- Holds the side wall of a delivery robot's plastic base cover to the steel floor plate. Four in each robot, 6,000 a year.
- Datum: top of the floor plate, at the line through two M4 fixings that are 14 mm apart and parallel to the wall.
- The wall's inner face is 18 mm outward of that line at screw height. At two of the four places it leans outward by 0.8 degrees as it rises, at the other two it is upright.
- A level M3 screw comes through the wall 67 mm above the plate, midway between the two fixings. Only its head can be reached from outside.
- It carries the cover's weight and knocks from chairs, no food load.
- Indoors, with some damp from mopping.

The M3 screw needs a thread that nobody has to hold from behind. A 3 mm sheet gives six turns when tapped directly, so that sets the thickness and saves a nut.

The part is an L, laser-cut from DC01 and bent once. 6,000 a year doesn't pay for a stamping die. It is 26 mm wide, which takes both foot holes. These are 4.5 mm for M4 and lie 16.8 mm from the outer face, so the screw heads stay clear of the bend.

The upright leg leans outward by 0.8 degrees. Its face then lies within a degree of either wall, with 0.2 to 0.4 mm of room at the screw, and tightening the screw barely bends the cover. The leg ends 8 mm above the screw. Tumbling takes off the laser's edge, and zinc protects against the damp.

The model, in CadQuery:

```python
"""Band stay. Holds the wall of a base cover by a level screw 67 above the floor plate.

The finished part has z = 0 on top of the floor plate and y = 0 at the foot of the leg's outer face.
Its y axis points inward, so the line through the two fixings lies at y = 16.8.
STAY_HIGH and FLOOR_Z are heights above the ground.
"""

from math import cos, radians, sin, tan
import cadquery as cq

BAND_DRAFT = 0.8
STAY_HIGH = 170
BOTTOM_T = 5
BOTTOM_Z = 98
FLOOR_Z = BOTTOM_Z + BOTTOM_T


def slope(angle):
    return tan(radians(angle))


def stay_lean(z):
    return (z - FLOOR_Z - STAY_T / 2) * slope(BAND_DRAFT)


STAY_IN, STAY_SCREW_IN, STAY_T, STAY_W = 8.2, 25, 3, 26
STAY_HOLES = [(s * 7, STAY_SCREW_IN - STAY_IN) for s in (1, -1)]

z = STAY_HIGH - FLOOR_Z
high = z + 8
half_t = STAY_T / 2
foot_end = STAY_SCREW_IN - STAY_IN + 7

# Middle of the leg's top end, and the steps from the middle line to the sheet's faces
top_y = half_t - (high - half_t) * slope(BAND_DRAFT)
dy, dz = half_t * cos(radians(BAND_DRAFT)), half_t * sin(radians(BAND_DRAFT))
miter = half_t * slope(45 - BAND_DRAFT / 2)
outer = (half_t - miter, 0)
inner = (half_t + miter, STAY_T)

# Bent sheet with an inner radius of STAY_T
stay = (
    cq.Workplane("YZ")
    .polyline([
        (foot_end, 0),
        outer,
        (top_y - dy, high - dz),
        (top_y + dy, high + dz),
        inner,
        (foot_end, STAY_T),
    ])
    .close()
    .extrude(STAY_W / 2, both=True)
    .edges(cq.selectors.NearestToPointSelector((0, *inner)))
    .fillet(STAY_T)
    .edges(cq.selectors.NearestToPointSelector((0, *outer)))
    .fillet(2 * STAY_T)
)

# Fixing holes in the foot
fixings = cq.Workplane("XY").pushPoints(STAY_HOLES).circle(2.25).extrude(STAY_T)

# Screw hole, square to the leaning leg
screw = cq.Plane(
    origin=(0, -stay_lean(STAY_HIGH), z),
    xDir=(1, 0, 0),
    normal=(0, cos(radians(BAND_DRAFT)), sin(radians(BAND_DRAFT))),
)
screw_hole = cq.Workplane(screw).circle(1.5).extrude(12, both=True)

result = stay.cut(fixings).cut(screw_hole)
```
